- **Job:** the stiff inner part of a paint roller's handle. A soft skin, 1.5 mm thick, will cover it where the hand and thumb rest, flush with what stays bare.
- **Datum:** the handle's rear face, on its axis; the frame lies in a horizontal plane.
- **Frame rod, steel, on the axis:** upright fins, 3.2 mm thick and 15.7 mm tall, from 94 to 118 mm; they run out to 8 mm round at 127.6 mm. The rod's first bend starts at 175 mm, and the handle must end before it.
- **Extension poles, from the rear:** conical tips of 18 to 21 mm that widen by 2 mm in 45 mm, entering at least 45 mm.
- **Also hangs on:** bucket rims up to 7 mm thick, with the sleeve hanging down inside, and a 5 mm nail.
- **Loads:** 50 N upward, 281 mm ahead of the datum and up to 90 mm off the axis; 300 N pull along the rod.
- **Use:** wet hands and water-based paint, which must not run onto the fingers.
- **Volume:** 300,000 a year.

Three things have to fit on one axis: a pole socket, the rod's anchorage and a bucket hook. PP moulded over the rod does it in one piece. The fins stand out beyond the round wire by 3.2 × 7.7 = 25 mm², so a pull of 300 N presses the PP with 12 MPa.

A web with 2.2 mm of PP on each side holds the fins, and a boss of the same wall follows the shank to 135 mm. The space round them is cored out to keep walls even.

In the rear bore four ribs form a cone. A 21 mm tip wedges at 50 mm and an 18 mm tip at 71 mm, short of the web; a closed floor at 116 mm keeps paint out.

The front is a C, open toward the sleeve: thumb rest above, hook below, and a stop for the hand behind. The hook's straight part leaves 7.7 to 8.6 mm beside the rod. The outside is sunk by 1.5 mm for the skin, with steps at its edges. An 11 mm wide slot lets the handle hang on a nail that is already in the wall: the head of a 5 mm wire nail is about 10 mm across, and a 6.5 mm slot, which would do for the shank, is 3.5 mm too narrow for it. The bare tongue round the slot is 18 mm wide, which leaves about 3 mm of PP between slot and skin.

CAD program (CadQuery, mm):

```python
"""Handle body."""

from math import cos, radians, sin, tan
import cadquery as cq

ROD_D = 8  # the standard axle of 8 mm push-on sleeves
FIN_L, FIN_W, FIN_T, FIN_RUN, FIN_EDGE = 24, 15.7, 3.2, 9.6, 0.1  # the end is stamped into two upright fins, which lock it in the handle
REAR_R, HEAD_X = 17, 128
BARREL = ((0, REAR_R), (48, 16.5), (96, 14.5), (144, 11.5))  # (x, radius), ending inside the head
RIM_L, RIM_ROUND, MOUTH = 3.5, 2, 0.4
HEAD_R, HEAD_L, HEAD_W = 15, 27.5, 46
REST_WALL, HOOK_WALL = 4.5, 3.3  # the thumb rest is thicker than the hook
HEAD_FLARE, HEAD_TAPER = 4, 7  # degrees
CORNER_R, EDGE_R, BORDER, BLEND_R = 9, 1.5, 2.2, 7
SLOT_X, SLOT_L, SLOT_W, SLOT_ROUND, TONGUE_W = 20, 14.5, 11, 0.8, 18  # the slot passes the 10 mm head of a 5 mm nail
SKIN, BARREL_WALL = 1.5, 2.5  # the soft grip and the wall beneath it
POLE = ((7, 23), (50, 21), (75, 17.5))  # (x, diameter) over the socket's ribs, which wedge push-on pole cones with tips of 18 to 21
RIBS, RIB_T, RIB_FROM = 4, 1, 4
SEAT_X, BOSS_TO, WALL, CUP_D = 94, 135, 2.2, 17.5  # rod boss and the cored cup round it
DRAFT = 1
CORE_DRAFT = 0.6
RIB_DRAFT = 0.5
LEAN = 0.2  # draft over the height of a wall
HEAD_WALL = (REST_WALL + HOOK_WALL) / 2
CUP_X = SEAT_X + FIN_L
ON_ROD = (-(SEAT_X + BOSS_TO) / 2, 0, 0)  # the handle's origin is the middle of the buried rod, toward which it shrinks

# the seam between neck and head, outside or inside
NECK = cq.selectors.BoxSelector(
    (HEAD_X - 1, -HEAD_W / 2, -HEAD_R), (HEAD_X + HEAD_R, HEAD_W / 2, HEAD_R), boundingbox=True
)


def yz(x):
    """A workplane across the handle."""
    return cq.Workplane("YZ", origin=(x, 0, 0))


def make_rod():
    """The buried end of the rod, with its shank running out of the head."""
    fins = cq.Sketch().rect(FIN_T, FIN_W).vertices().fillet(FIN_EDGE)
    # the run-out ends in the die's faint mark
    mark = cq.Sketch().rect(ROD_D + FIN_EDGE, ROD_D + FIN_EDGE).vertices().fillet(ROD_D / 2)
    run_out = yz(CUP_X).placeSketch(fins, mark.moved(cq.Location((0, 0, FIN_RUN)))).loft()
    return (
        run_out
        .union(yz(SEAT_X).placeSketch(fins).extrude(FIN_L))
        .union(yz(CUP_X + FIN_RUN).circle(ROD_D / 2).extrude(HEAD_L))
    )


def head_prism(inset, drop=0):
    """The head from the side: a U that opens toward the sleeve, thumb rest above and bucket hook below."""
    r, flare = HEAD_R - inset, radians(HEAD_FLARE)
    x, z = -r * sin(flare), r * cos(flare)
    end_x, end_z = x + HEAD_L * cos(flare), z + HEAD_L * sin(flare)
    return (
        cq.Workplane("XZ", origin=(HEAD_X + HEAD_R, 0, -drop))
        .moveTo(x, z)
        .threePointArc((-r, 0), (x, -z))
        .lineTo(end_x, -end_z)
        .lineTo(end_x, end_z)
        .close()
        .extrude(HEAD_W, both=True)
    )


def head_plan(inset, draft):
    """The head from above, drafted up and down; it reaches back past the whole barrel."""
    front, half, slope = HEAD_X + HEAD_L - inset, HEAD_W / 2 - inset, tan(radians(HEAD_TAPER))
    rear_half, front_half = half + (HEAD_X + HEAD_L) * slope, half - (front - HEAD_X) * slope
    outline = (
        cq.Sketch()
        .polygon([
            (-HEAD_L, -rear_half), (front, -front_half), (front, front_half),
            (-HEAD_L, rear_half), (-HEAD_L, -rear_half),
        ])
        .vertices(">X")
        .fillet(CORNER_R - inset)
    )
    return cq.Workplane("XY").placeSketch(outline).extrude(HEAD_W / 2, both=True, taper=draft)


def handle_form(inset):
    """Barrel and head, blended into each other."""
    sections = [cq.Sketch().circle(r - inset).moved(cq.Location((0, 0, x))) for x, r in BARREL]
    barrel = cq.Workplane("YZ").placeSketch(*sections).loft()
    return barrel.union(head_prism(inset)).edges(NECK).fillet(BLEND_R + inset)


def hollow():
    """The inside of the head. It runs back into the neck as a cup, which keeps the wall even"""
    return (
        yz(CUP_X)
        .circle(CUP_D / 2)
        .extrude(HEAD_L, taper=-CORE_DRAFT)
        .union(head_prism(HEAD_WALL, REST_WALL - HEAD_WALL))
        .edges(NECK)
        .fillet(BLEND_R + HEAD_WALL)
    )


def on_head_rim(edge):
    """Whether an edge runs along the head's outline, inside or outside, rather than across its wall."""
    c, box = edge.Center(), edge.BoundingBox()
    at_outline = abs(c.y) > REAR_R or c.x > HEAD_X + HEAD_L - CORNER_R
    return at_outline and abs(c.z) > 1 and box.xlen + box.ylen > 1


def handle_outside():
    """Body and grip together, still solid."""
    return (
        handle_form(0)
        .cut(hollow())
        .intersect(head_plan(0, DRAFT))
        .edges()
        .filter(on_head_rim)
        .fillet(EDGE_R)
        .edges("<X")
        .fillet(RIM_ROUND)
    )


def skin_room():
    """All that lies over the body's sunk face, between the rear rim, the slot's tongue and the head's border."""
    rear = yz(RIM_L).rect(4 * HEAD_W, 4 * HEAD_W).extrude(-2 * HEAD_L)
    tongue = (
        cq.Workplane("XY")
        .slot2D(2 * SLOT_X + SLOT_L - SLOT_W + TONGUE_W, TONGUE_W)
        .extrude(HEAD_W / 2, both=True, taper=DRAFT)
    )
    return head_plan(BORDER, -CORE_DRAFT).cut(rear).cut(tongue).cut(handle_form(SKIN))


def socket():
    """The pole socket, with lengthwise ribs; it runs on at both sides of the web that holds the fins"""
    depth = CUP_X - WALL
    (_, mouth_r), *bore = [(x, r - SKIN - BARREL_WALL) for x, r in BARREL]
    crest = [(RIB_FROM, mouth_r - LEAN), *((x, d / 2) for x, d in POLE)]
    room = (
        cq.Workplane("XY")
        .polyline([(0, 0), (0, mouth_r + MOUTH), (2 * MOUTH, mouth_r), *bore, (bore[-1][0], 0)])
        .close()
        .revolve(360, (0, 0, 0), (1, 0, 0))
    )
    ribs = (
        yz(RIB_FROM)
        .polarArray(REAR_R / 2, 45, 360, RIBS)
        .rect(REAR_R * 2 / 3, RIB_T)
        .extrude(depth, taper=-RIB_DRAFT)
    )
    core = (
        cq.Workplane("XY")
        .polyline([(RIB_FROM, 0), *crest, (depth, crest[-1][1] - 2 * LEAN), (depth, 0)])
        .close()
        .revolve(360, (0, 0, 0), (1, 0, 0))
    )
    web = (
        yz(SEAT_X - WALL)
        .rect(FIN_T + 2 * WALL, 2 * REAR_R)
        .extrude(FIN_L + WALL, taper=-CORE_DRAFT)
    )
    return (
        room.cut(ribs)
        .union(core)
        .intersect(yz(0).circle(REAR_R).extrude(depth))
        .cut(web)
    )


def on_slot_rim(edge):
    """Whether an edge lies round the hanging slot's outer mouths, rather than round its tongue."""
    c = edge.Center()
    return (
        abs(c.x - SLOT_X) < SLOT_L / 2 - SLOT_ROUND
        and abs(c.y) < SLOT_W / 2 + SLOT_ROUND
        and abs(c.z) > REAR_R - SKIN
    )


# boss round the shank
boss = yz(BOSS_TO).circle(ROD_D / 2 + WALL).extrude(CUP_X - BOSS_TO, taper=-CORE_DRAFT)

# web round the fins' run-out
web = yz(CUP_X).rect(FIN_T + 2 * WALL, CUP_D + 1.5).extrude(FIN_RUN - 1, taper=CORE_DRAFT)

# hanging slot
slot = (
    cq.Workplane("XY", origin=(SLOT_X, 0, 0))
    .slot2D(SLOT_L, SLOT_W)
    .extrude(HEAD_W / 2, both=True, taper=-DRAFT)
)

body = (
    handle_outside()
    .cut(skin_room())
    .union(boss)
    .union(web)
    .cut(socket())
    .cut(make_rod())
    .cut(slot)
    .edges()
    .filter(on_slot_rim)
    .fillet(SLOT_ROUND)
)

result = body.translate(ON_ROD)
```
